This part holds a robot's lithium pack and lets students change it from below. Measure heights from the underside of the belly tray.

The pack is 76 × 34 × 27 mm and weighs 150 g. It lies on a 1 mm pad, and its leads leave at one end. Two 12 mm hook-and-loop straps, 1 mm thick, hold it down.

The box enters through a window of 81.6 × 40.6 mm in the 1.2 mm tray. The edge of the 2 mm deck above lies close beside it, up to 3.2 mm high. No metal edge may touch the pack, even after a fall. Two M3 nuts in the tray are 96 mm apart on the window's long axis. There is 29 mm of height inside, and nothing may hang more than 10 mm below the tray. Annual need: five.

A pack among sheet-metal edges wants an insulating box, and five a year suits printing. I use solid PETG, printed on its flange.

The flange is 4 mm thick and bears under the tray, with an ear for each screw. The floor is sunk 2 mm into it. The room inside is 78 × 37 mm, so the end walls stop the pack after 1 mm. The 1.5 mm along each side takes the straps, which pass through slots in the floor.

The walls are 1.6 mm thick. At the corners they rise to 24 mm and guard the pack. Between them the long walls drop to a 6 mm sill, still 2.8 mm above the highest metal edge, so the pack can be gripped. Both end walls have a notch for the leads, and the box therefore fits either way round.

The part in CadQuery (millimetres):

```python
"""Battery box. Its flange bears under the tray at z = 0. The end walls stop the pack and guard its corners; the sills stand above the edges of tray and deck."""

import cadquery as cq

M3_CLEAR = 3.4
BATTERY = (76, 34, 27)
BOX_ROOM = (78, 37)
BOX_WALL = 1.6
BOX_FLOOR = 2
BOX_FLANGE = 4
BOX_LIP = 2
BOX_H, BOX_SILL, BOX_CHEEK, BOX_SCREWS, BOX_EAR = 24, 6, 9, 96, 10
STRAP_X = 19
STRAP_W = 12
BOX_L, BOX_W = (size + 2 * BOX_WALL for size in BOX_ROOM)

floor = BOX_FLOOR - BOX_FLANGE
ears = cq.Workplane("XY").slot2D(BOX_SCREWS + BOX_EAR, BOX_EAR).extrude(-BOX_FLANGE)
flange = (
    cq.Workplane("XY")
    .rect(BOX_L + 2 * BOX_LIP, BOX_W + 2 * BOX_LIP)
    .extrude(-BOX_FLANGE)
    .edges("|Z")
    .fillet(BOX_WALL + BOX_LIP + 1)
    .union(ears)
)
screws = cq.Workplane("XY").rarray(BOX_SCREWS, 1, 2, 1).circle(M3_CLEAR / 2).extrude(-BOX_FLANGE)
straps = (
    cq.Workplane("XY")
    .rarray(2 * STRAP_X, (BOX_ROOM[1] + BATTERY[1]) / 2, 2, 2)
    .rect(STRAP_W + 1, (BOX_ROOM[1] - BATTERY[1]) / 2)
    .extrude(-BOX_FLANGE)
)
walls = (
    cq.Workplane("XY")
    .rect(BOX_L, BOX_W)
    .extrude(BOX_H)
    .edges("|Z")
    .fillet(BOX_WALL + 1)
    .faces(">Z")
    .edges()
    .chamfer(0.8)
)
room = (
    cq.Workplane("XY", origin=(0, 0, floor))
    .rect(*BOX_ROOM)
    .extrude(BOX_H - floor)
    .edges("|Z")
    .fillet(1)
)
sides = (
    cq.Workplane("XY", origin=(0, 0, BOX_SILL))
    .rect(BOX_ROOM[0] - 2 * BOX_CHEEK, 2 * BOX_W)
    .extrude(BOX_H)
)
# the leads' notch, at both ends so that the box fits either way round
notch = (
    cq.Workplane("YZ", origin=(0, 0, BOX_H))
    .rect(BOX_ROOM[1] - 2 * BOX_CHEEK, BOX_H - BOX_SILL)
    .extrude(BOX_L, both=True)
    .edges("|X")
    .fillet(3)
)

result = flange.cut(screws).cut(straps).union(walls).cut(room).cut(sides).cut(notch)
```
